Two of these stand upright in a quadcopter's nose, one on each side of the flight camera, so 6,000 a year.

Datum: upper face of the floor plate, y to the tail from the body centre, z up. The floor is 2.5 mm thick and the roof's underside is at z = 28.5, the roof being 2 mm thick. Both have a slot of 2.6 x 8.1 mm centred at y = -44, with relieved corners. Other parts lie flat on the roof, so nothing may stand through it. The plate stands between two 5 mm standoffs in line with it, centred at y = -65 and y = -28.5, and below z = 8.5 the arms and the middle plate reach forward to y = -33.

The camera's screws are carried by a soft insert that is pushed into the plate: 8.4 x 13 mm, corners of 1.3 mm, centred at y = -53, z = 14.6, its top leaning 27 degrees to the tail. The camera weighs 8 g and sees eight times its weight, but crashes land on the nose first.

Flight asks almost nothing: 8 g at eight times its weight is 0.6 N. The slots and the crash decide. I use 2.5 mm 7075-T6, which leaves 0.1 mm of play in the slots, routed flat and anodised.

An 8 mm tab at each end locates the plate, so it needs no screws; floor and roof hold it once the body is closed. The upper tab is 1.9 mm long and ends 0.1 mm below the roof's top face. The lower one is 2.2 mm and stays 0.3 mm inside the floor. Reliefs of 1.6 mm at the tabs' roots let the plate's edges sit square on floor and roof.

The front edge bulges forward round the insert's opening and keeps about 2.5 mm of metal ahead of it. The back edge is cut in at mid-height, and two triangular windows take out metal that carries little.

The part in CadQuery (millimetres):

```python
"""Camera plate. Drawn flat: x is the aircraft's y, y its z, counted from 7.5 mm below the floor plate's upper face."""

import math
import cadquery as cq

BOTTOM_T, ARM_T, MIDDLE_T, TOP_T, CHEEK_T = 2.5, 5.5, 3, 2, 2.5
POST_SHORT = 20
BOTTOM_Z = 5
ARM_Z = BOTTOM_Z + BOTTOM_T
MIDDLE_Z = ARM_Z + ARM_T
DECK_Z = MIDDLE_Z + MIDDLE_T
TOP_Z = DECK_Z + POST_SHORT
ROOF_Z = TOP_Z + TOP_T
TAB_Y = -44
TAB_W = 8
CAMERA_SCREWS = 7
CAMERA_TILT = 20
CAMERA_PIVOT = (-51.8, 25.4)  # y, z of the upper side screw
INSERT_SIZE, INSERT_LEAN = (8.4, 13), 27


def outline(points):
    """A plate CHEEK_T thick from its corners (x, y) or (x, y, radius)."""
    body = cq.Workplane("XY").polyline([p[:2] for p in points]).close().extrude(CHEEK_T)
    for x, y, *radius in points:
        if radius:
            corner = cq.selectors.NearestToPointSelector((x, y, CHEEK_T / 2))
            body = body.edges("|Z").edges(corner).fillet(radius[0])
    return body


def below_pivot(reach, tilt):
    """A point (y, z) under the camera's pivot, as it swings with the tilt."""
    return CAMERA_PIVOT[0] - reach * math.sin(math.radians(tilt)), CAMERA_PIVOT[1] - reach * math.cos(math.radians(tilt))


insert_outline = (
    cq.Workplane("XY", origin=(*below_pivot(CAMERA_SCREWS / 2, CAMERA_TILT), 0))
    .transformed(rotate=(0, 0, -INSERT_LEAN))
    .rect(*INSERT_SIZE)
    .extrude(CHEEK_T)
    .edges("|Z")
    .fillet(1.3)
)

a, b = TAB_Y - TAB_W / 2, TAB_Y + TAB_W / 2
bottom = [(-60.3, ARM_Z), (a, ARM_Z), (a, BOTTOM_Z + 0.3, 0.6), (b, BOTTOM_Z + 0.3, 0.6), (b, ARM_Z), (-34, ARM_Z)]
back = [(-34, 12.5, 3), (-38.3, 18, 6), (-38.3, 26, 6), (-33.5, 33, 3)]
top = [(-33.5, TOP_Z), (b, TOP_Z), (b, ROOF_Z - 0.1, 0.5), (a, ROOF_Z - 0.1, 0.5), (a, TOP_Z), (-58, TOP_Z)]

# reliefs at the tabs' roots
reliefs = (
    cq.Workplane("XY")
    .pushPoints([(x, y) for x in (a - 0.5, b + 0.5) for y in (ARM_Z - 0.5, TOP_Z + 0.5)])
    .circle(0.8)
    .extrude(CHEEK_T)
)

result = (
    outline(bottom + back + top + [(-62.2, 22, 20)])
    .cut(reliefs)
    .cut(insert_outline)
    .cut(outline([(-50.3, 31.2, 0.8), (-43.5, 27.5, 0.8), (-44.3, 34.8, 0.8)]))
    .cut(outline([(-48, 11.5, 0.8), (-39.5, 11.5, 0.8), (-44, 19, 0.8)]))
)
```
